A vacuum pump stands on a steel deck under a sheet hood. For service the hood slides off backward; the front end of the enclosure stays behind, and this part is that end.

- The deck is 466 mm wide and 6 mm thick, and flat but for its two long edges, which are rounded to 14 mm.
- The hood's inside is 466 mm wide and 423.5 mm high above the deck, with 30 mm radii at its two upper corners. It must slide on and off past this part without scraping paint.
- With the hood off, the part stands free and may be knocked by tools.
- No air or pipes pass through it.
- Eight a year.

This end belongs to the deck, so it must stand on its lower edge alone once the hood is away. I cut it by laser from 3 mm S235 and weld it along the deck's flat. Sheet of half that thickness would have an eighth of the stiffness.

The outline follows the hood's inside with 0.5 mm of play at the sides and top: 465 mm wide, 423 mm high, with 29.5 mm radii at the upper corners. That gap lets the hood pass and still closes the end, but for a small corner over each rounded edge of the deck. With no openings and no bends, one flat cut finishes the piece.

CAD program (CadQuery, mm):

```python
"""Hood front."""

import cadquery as cq

DECK_W = 466
HOOD_T = 1.5
HOOD_R = 30
HOOD_H = 425
FRONT_T, FRONT_PLAY = 3, 0.5  # the front stands on the deck, and the hood slides onto it from behind


def hood_end(play, thickness):
    return (
        cq.Workplane("XY")
        .box(DECK_W - 2 * play, HOOD_H - HOOD_T - play, thickness, centered=(True, False, False))
        .edges("|Z and >Y")
        .fillet(HOOD_R - play)
    )


panel = hood_end(FRONT_PLAY, FRONT_T)

result = panel
```
